Design the outer half of a humanoid's left thigh cover, ten a year. The datum is the hip's pitch axis at the middle of the thigh: x outward, y back, z up.

- Frame: its outer face is at x = 32, with M4 threads at (y, z) = (±26, -268) and (±38, -79).
- Knee drive: 124 mm across, its axis along x at z = -150, from the frame out to x = 148. Its rear gives off about 6.5 W.
- Hip cap: a drum of 70 mm radius about the hip axis, outside the frame. The thigh swings past it, 80 degrees forward and 30 back.
- Knee: at z = -380. The shank folds back 120 degrees, and its block, 38 mm wide about x = 0, comes forward through the cover's front.
- Knee rod: 12 mm thick about x = 0, from a crank on the knee drive down to that block. It moves behind the cover's front, its middle line up to 50 mm forward of the hip and knee axes.
- The inner half meets this one at x = 0.

It is white, is seen from close by and gets knocked in transport, but carries nothing.

A thigh shape with a vented bulge on its side would need a mould with slides, which ten a year don't pay for, so I sinter it in PA12 with a 2.5 mm wall, then smooth and paint it.

The bulge ends at x = 154. Every millimetre here widens the thigh, but the drive's rearmost points are the sockets on its board, and a knock in transport mustn't land on them. An end at x = 151 would leave 0.4 mm over them, and the bulge's flat end, about 55 mm in radius, gives that much under some 20 N. At x = 154 it leaves 3.4 mm, good for about 150 N, and stays inside the hip cap, which reaches x = 155. Eight slots of 30 by 4 mm through the bulge's back let the drive's heat out where visitors don't look.

Round the hip I cut a clearance of 73 mm radius, 3 mm more than the cap, so the swing never touches it. The front edge forms half of a slot: 15 mm from the middle at the top, in front of the knee rod, and 23 mm from z = -335 down, where the knee block's 19 mm must pass. The back is open at the knee for the folded shank.

Four bosses stand on the frame with deep screw wells, so the cover comes off sideways with one hex key. The edge at x = 0.3 leaves half a seam.

The part in CadQuery (millimetres):

```python
"""Thigh outer left."""

import math
import cadquery as cq

THIGH = 380
CLEAR = 4.5
SUNK = 7.5  # counterbores
PLATE = 12  # thickness of the links' plates
RUNNING_GAP = 1  # between the plates of two links
HIP_FACE = 45
THIGH_FACE = HIP_FACE - PLATE - RUNNING_GAP
KNEE_DRIVE = 150  # below the hip
WALL = 2.5
SEAM = 0.6
BOSS_FLOOR = 2.5
HANGING = cq.Plane((0, 0, 0), (0, 0, -1), (0, -1, 0))
SIDEWAYS = cq.Plane((0, 0, 0), (1, 0, 0), (0, 0, 1))
HIP_CAP = 70  # radius
THIGH_SKIN = [(-66, -80, 40, -52, 52, 2.6, 0), (0, -83, 62, -80, 82, 2.8, 0), (90, -84, 82, -86, 92, 2.8, 0), (170, -77, 84, -82, 90, 2.8, 0), (260, -63, 68, -66, 80, 2.8, 0), (340, -54, 54, -58, 68, 3, 0), (THIGH + 62, -50, 50, -60, 62, 3.4, 0)]
THIGH_BULGE = [(24, -80, 80, -330, -77, 2.2, -KNEE_DRIVE), (84, -73, 73, -268, -79, 2.2, -KNEE_DRIVE), (154, -64, 64, -222, -85, 2.2, -KNEE_DRIVE)]  # its flat end can give 3.4 mm before it meets the knee drive's sockets
THIGH_NOTCH = [(-70, 100), (-66, 10), (-48, -34), (-15, -58), (30, -55), (200, -55), (200, 100)]
ROD_SLOT = [(-15, -125), (-15, -315), (-23, -335), (-23, -460), (23, -460), (23, -335), (15, -315), (15, -125)]
THIGH_OUTER_SCREWS = [(-26, -268), (26, -268), (-38, -79), (38, -79)]
THIGH_VENT_X, THIGH_VENTS = 118, range(-185, -114, 10)  # behind the knee drive's cover
VENT = (30, 4)
FAR = 400


def section(x, y0, y1, z0, z1, n, mid):
    """The outline across X at x: y0 to y1 wide at height mid, z0 to z1 high. n: 2 an ellipse, 3 full, 6 nearly square."""
    y, half, edges = (y0 + y1) / 2, (y1 - y0) / 2, []
    for high in (z1 - mid, z0 - mid):
        turns = [k * math.pi / 400 for k in range(401)]
        rise = [abs(math.sin(t)) ** (2 / n) if 0 < k < 400 else 0 for k, t in enumerate(turns)]
        fine = [(y + half * math.copysign(abs(math.cos(t)) ** (2 / n), math.cos(t)), mid + high * r) for t, r in zip(turns, rise)]
        run = [0]
        for a, b in zip(fine, fine[1:]):
            run.append(run[-1] + math.dist(a, b))
        points = [fine[0]]
        for k in range(1, 12):
            s = run[-1] * k / 12
            i = sum(r <= s for r in run) - 1
            points.append([u + (v - u) * (s - run[i]) / (run[i + 1] - run[i]) for u, v in zip(fine[i], fine[i + 1])])
        points.append(fine[-1])
        ways = [cq.Vector(0, 0, way * math.copysign(run[-1] / 12, high)) for way in (1, -1)]
        edges.append(cq.Edge.makeSpline([cq.Vector(x, *p) for p in points], tangents=ways, parameters=list(range(13)), scale=False))
    return cq.Wire.assembleEdges(edges)


def rounded(s, depth, how):
    """Rows that close the end s over depth: a barrel about "y", or "flat" with an edge of that radius."""
    x, y0, y1, z0, z1, n, mid = s
    out = []
    for f in (0.12, 0.2, 0.3, 0.4, 0.5, 0.6, 0.7, 0.8, 0.87, 0.93, 0.97, 0.99, 1):
        fz = f if how == "y" else 1
        edge = abs(depth) * (1 - f) * (how == "flat")
        out.append((x + depth * (1 - math.sqrt(1 - f * f)), y0 + edge, y1 - edge, mid + (z0 - mid) * fz + edge, mid + (z1 - mid) * fz - edge, n, mid))
    return out


def even(rows):
    """Rows at even steps, on curves that pass through the given ones and never overshoot them."""
    gaps = [math.hypot(b[0] - a[0], max(abs(v - u) for u, v in zip(a[1:5], b[1:5]))) for a, b in zip(rows, rows[1:])]
    rates = [[(v - u) / h for u, v in zip(a, b)] for a, b, h in zip(rows, rows[1:], gaps)]
    slopes = [rates[0], *([2 * p * q / (p + q) if p * q > 0 else 0 for p, q in zip(a, b)] for a, b in zip(rates, rates[1:])), rates[-1]]
    out, count = [], min(max(round(sum(gaps) / 15), 16), 36)
    for i in range(count):
        s, k = i * sum(gaps) / (count - 1), 0
        while k < len(gaps) - 1 and s > gaps[k]:
            s, k = s - gaps[k], k + 1
        t, h = s / gaps[k], gaps[k]
        out.append([(1 + 2 * t) * (1 - t) ** 2 * a + t * (1 - t) ** 2 * h * p + t * t * (3 - 2 * t) * b + t * t * (t - 1) * h * q for a, b, p, q in zip(rows[k], rows[k + 1], slopes[k], slopes[k + 1])])
    return out


def body(rows, at, wall=0.0, start=None, end=None, past=1.0):
    """A smooth solid through rows, or with wall the room inside it, which runs past an open end. start, end: (depth, how) closes that end."""
    if wall:
        near = [(rows[max(k - 1, 0)], rows[min(k + 1, len(rows) - 1)]) for k in range(len(rows))]
        rows = [(r[0], *(r[i] + wall * math.hypot(1, (b[i] - a[i]) / (b[0] - a[0])) * (1 if i % 2 else -1) for i in range(1, 5)), *r[5:]) for r, (a, b) in zip(rows, near)]
    for way, how in ((1, start), (-1, end)):
        first, rest = (rows[0], rows[1:]) if way > 0 else (rows[-1], rows[-2::-1])
        first = (first[0] + way * (wall if how else -past * bool(wall)), *first[1:])
        rows = ((rounded(first, way * max(how[0] - wall, 1), how[1]) if how else [first]) + list(rest))[::way]
    place = cq.Location(at)
    return cq.Workplane(obj=cq.Solid.makeLoft([section(*r).moved(place) for r in even(rows)]))


def rods(x, d, length, points=((0, 0),)):
    """Cylinders that stand on the plane at x and look along +x. Points are (y, z)."""
    return cq.Workplane("YZ", origin=(x, 0, 0)).pushPoints(points).circle(d / 2).extrude(length)


ends, lobe = dict(start=(30, "y"), end=(62, "y")), dict(end=(12, "flat"))
outer = body(THIGH_SKIN, HANGING, **ends).union(body(THIGH_BULGE, SIDEWAYS, **lobe), clean=False)
room = body(THIGH_SKIN, HANGING, WALL, **ends).union(body(THIGH_BULGE, SIDEWAYS, WALL, **lobe), clean=False)

# At each place a boss stands on the frame, with a screw well from outside
posts = rods(THIGH_FACE, SUNK + 4.5, FAR / 2, THIGH_OUTER_SCREWS)
holes = rods(THIGH_FACE - 1, CLEAR, BOSS_FLOOR + 2, THIGH_OUTER_SCREWS)
wells = rods(THIGH_FACE + BOSS_FLOOR, SUNK + 1, FAR / 2 - BOSS_FLOOR, THIGH_OUTER_SCREWS)
shell = outer.cut(room.cut(posts, clean=False), clean=False).cut(holes, clean=False).cut(wells, clean=False)

notch = cq.Workplane("XZ", origin=(0, -FAR, 0)).polyline(THIGH_NOTCH).close().extrude(-2 * FAR)
hip = rods(HIP_FACE - 13, 2 * HIP_CAP + 6, FAR / 2)
rod_slot = cq.Workplane("XZ").polyline(ROD_SLOT).close().extrude(FAR)
hollow_of_knee = (
    cq.Workplane("YZ", origin=(-46, 0, 0))
    .polyline([(-8, -THIGH - 70), (-8, -THIGH - 20), (30, -THIGH + 75), (100, -THIGH + 150), (100, -THIGH - 70)])
    .close()
    .extrude(92)
)  # room for the shank
vents = (
    cq.Workplane("XZ", origin=(0, 70, 0))
    .pushPoints([(THIGH_VENT_X, z) for z in THIGH_VENTS])
    .box(*VENT, 60)
    .edges("|Y")
    .fillet(1.5)
)
for tool in (notch, hip, rod_slot, hollow_of_knee, vents):
    shell = shell.cut(tool, clean=False)

# What lies outside the middle plane, less half a seam
side = cq.Workplane("YZ", origin=(SEAM / 2, 0, 0)).box(4 * FAR, 4 * FAR, 2 * FAR, centered=(True, True, False))
shell = shell.intersect(side, clean=False)

result = cq.Workplane(obj=max(shell.solids().vals(), key=lambda solid: solid.Volume()))
```
